Needed: 20,000 a year of a straight connector from a flexible suction tube to the valve below it.

- Tube above: 6.35 mm bore, 9.53 mm outside, with a square-cut end, held by a clamp 6.5 mm wide.
- Valve port below: 1/4-18 NPT female, in a hexagon 19 mm across flats. The thread is taped and drawn 1.5 turns past hand tight with a wrench, which brings the male end 7.9 mm into the port. The port is 12.5 mm deep.
- Flow: up to 140 L/h of fertiliser or disinfectant solution, under a vacuum of up to 0.9 bar. No air may leak in.
- The valve and what hangs under it, less than 250 g, pull on the joint.

A wrench and a clamp both load this small piece, so it is moulded in PP with 30% glass. The split mould forms the tapered thread and the barb with the body, so its parting line crosses the sealing ridges and has to be kept flush.

The barb is 22 mm long with two ridges of 7.8 mm, which stretch the tube by 23%. The first ridge stands 14 mm from the tube's stop, which leaves room for the 6.5 mm clamp behind it. The tip is 6.2 mm, so it enters the 6.35 mm bore freely.

One core makes the bore: 7.5 mm under the thread, narrowing to 4 mm in the barb. This keeps the walls near the two ends alike, 1.8 mm under the first thread and about 1.45 mm at the barb's neck. The hexagon stays thicker: the bore narrows inside it, and the wall at its flats grows from about 3.7 to 5 mm. It cools last and sets the moulding time, and the first mouldings have to be cut open there to look for voids. The hexagon is 14.3 mm across flats and 5 mm thick, and the nipple is 15 mm long.

CAD program (FreeCAD, mm):

```python
"""Adapter."""

import FreeCAD as App
import Part
from FreeCAD import Vector
from math import atan, cos, degrees, pi, sin, tan


class Thread:
    def __init__(self, d, pitch, taper, crest, root):
        self.d, self.pitch, self.taper, self.crest, self.root = d, pitch, taper, crest, root


PIPE, PIPE_D, PIPE_TURNS = Thread(12.13, 1.411, 1 / 16, 0.36, 0.39), 13.72, 9  # 1/4-18 NPT, ASME B1.20.1
GROOVE_RIM = 0.41  # pitches; past every crest, and short of the sharp vee
NIPPLE_L = 15.0
NIPPLE_BORE = 7.5
TUBE_D = 9.53
BARB_D, BARB_CREST, BARB_TIP, BARB_BORE, RIDGE_L = 7.0, 7.8, 6.2, 4.0, 4.0
ADAPTER_BARB_L = 22.0
ADAPTER_AF, ADAPTER_D, ADAPTER_HEX = 14.3, 16.0, 5.0


def outline(points):
    """Closed wire through (radius, z) points in the XZ plane."""
    corners = [Vector(r, 0, z) for r, z in points]
    return Part.makePolygon(corners + corners[:1])


def revolved(points):
    """Revolves (radius, z) points about Z."""
    return Part.Face(outline(points)).revolve(Vector(0, 0, 0), Vector(0, 0, 1), 360)


def barb(root, length, way=1, ridges=2):
    """Outline of a hose barb, from its root to the axis at its tip."""
    points = [(BARB_CREST / 2, root)]
    for k in range(ridges, 0, -1):
        back = root + way * (length - k * RIDGE_L)
        points += [(BARB_D / 2, back), (BARB_CREST / 2, back)]
    return points + [(BARB_TIP / 2, root + way * length), (0, root + way * length)]


def thread_r(thread, z, rise):
    """A thread's radius at z from the male's tip, so many pitches outside its pitch line."""
    return (thread.d + z * thread.taper) / 2 + rise * thread.pitch


def groove(thread, first, last, way=-1):
    """A thread's groove from one turn to another, counted along +z from the male's tip; way is 1 for a female thread."""
    pitch, start, turns = thread.pitch, first * thread.pitch, round(last - first)
    slope = atan(thread.taper / 2)
    slant = turns * pitch / cos(slope)  # the helix is measured along the cone's side
    helix = Part.makeHelix(pitch, slant, thread_r(thread, start, 0), degrees(slope)).Edges[0]
    path = helix.split([helix.getParameterByLength(helix.Length * k / turns) for k in range(1, turns)])
    corners = (thread.root, -1), (thread.root, 1), (-GROOVE_RIM, 1), (-GROOVE_RIM, -1)
    profile = outline([(thread_r(thread, start, way * h), side * pitch * (0.25 - h * tan(pi / 6)))
                       for h, side in corners])
    cut = path.makePipeShell([profile], True, True).translated(Vector(0, 0, start))
    # a male groove ends on the line of its mould's pull
    return cut.rotated(Vector(0, 0, 0), Vector(0, 0, 1), 360 * first - 90 * way)


def pipe_end(thread, pipe_d, length):
    """Outline of a male NPT end over its crests, from the chamfer at its tip."""
    crest, chamfer_l = thread_r(thread, 0, thread.crest), thread.pitch
    return [(thread_r(thread, 0, -thread.root) - 0.2, 0), (thread_r(thread, chamfer_l, thread.crest), chamfer_l),
            (pipe_d / 2, (pipe_d - 2 * crest) / thread.taper), (pipe_d / 2, length)]


def nipple(root, way=1):
    """Outline of a male 1/4 NPT end, from its root to its chamfer."""
    return [(r, root + way * (NIPPLE_L - z)) for r, z in pipe_end(PIPE, PIPE_D, NIPPLE_L)[::-1]]


foot = -ADAPTER_HEX - NIPPLE_L
hex_r = ADAPTER_AF / cos(pi / 6) / 2
hex_points = [Vector(hex_r * cos(k * pi / 3), hex_r * sin(k * pi / 3), 0) for k in range(6)]
adapter = Part.Face(Part.makePolygon(hex_points + hex_points[:1])).extrude(Vector(0, 0, -ADAPTER_HEX))
adapter = adapter.common(
    revolved([(0, 0), (TUBE_D / 2, 0), (ADAPTER_D / 2, -0.7), (ADAPTER_D / 2, 0.4 - ADAPTER_HEX),
              (PIPE_D / 2, -ADAPTER_HEX), (0, -ADAPTER_HEX)]))
adapter = adapter.fuse(revolved([(0, 0), *barb(0, ADAPTER_BARB_L)]))
adapter = adapter.fuse(revolved([(0, -ADAPTER_HEX), *nipple(-ADAPTER_HEX, -1), (0, foot)]))
adapter = adapter.cut(
    revolved([(0, foot), (NIPPLE_BORE / 2, foot), (NIPPLE_BORE / 2 - 0.2, -ADAPTER_HEX),
              (BARB_BORE / 2 + 0.2, -1), (BARB_BORE / 2, ADAPTER_BARB_L), (0, ADAPTER_BARB_L)]))
adapter = adapter.cut(groove(PIPE, -1, PIPE_TURNS).translated(Vector(0, 0, foot)))

result = adapter
Part.show(result)
```
